The front of a forging tong's fork is open between two cheeks that stand 112 mm apart. This part ties the cheeks together there and shields the linkage behind from a glowing ring about 0.3 m ahead. On the fork's flat front face, with its axis as datum, each cheek has two M16 threads, 85 mm from the axis towards that cheek and 45 mm to either side. The linkage comes within 5 mm of the face, and the eyes of the jaw levers begin 207 mm to each side of the axis. If the tongs are driven into something, up to 160 kN may land on the middle. Six are needed per year.

A blow on the middle bends the plate across the gap. Taking the supports at the screws, 170 mm apart, the moment is 160 × 170 / 4 = 6,800 kN mm. A plate 255 mm wide and 35 thick then sees 6,800,000 / (255 × 35² / 6) = 131 MPa, which leaves S355 a margin for heat.

A turned disc is the simplest form. At 255 mm it spans the gap and takes both pairs of screws, and it stays about 80 mm clear of the levers. Its back is flat, because the linkage leaves no room for a spigot.

The four 17.5 mm holes are counterbored 26 mm wide and 17 deep, so the heads lie below the surface. An 8 mm chamfer on the front edge leaves no sharp corner to catch.

The part in CadQuery (millimetres):

```python
"""Nose plate."""

import cadquery as cq

CLEAR = {5: 5.5, 6: 6.6, 8: 9, 10: 11, 12: 13.5, 16: 17.5, 20: 22}
NOSE_D, NOSE_T, NOSE_BOLTS = 255, 35, [(x, y) for x in (-85, 85) for y in (-45, 45)]

nose = (
    cq.Workplane("XY")
    .circle(NOSE_D / 2)
    .extrude(NOSE_T)
    .faces(">Z")
    .edges()
    .chamfer(8)
    .faces(">Z")
    .workplane(origin=(0, 0, NOSE_T))
    .pushPoints(NOSE_BOLTS)
    .cboreHole(CLEAR[16], 26, 17)
)

result = nose
```
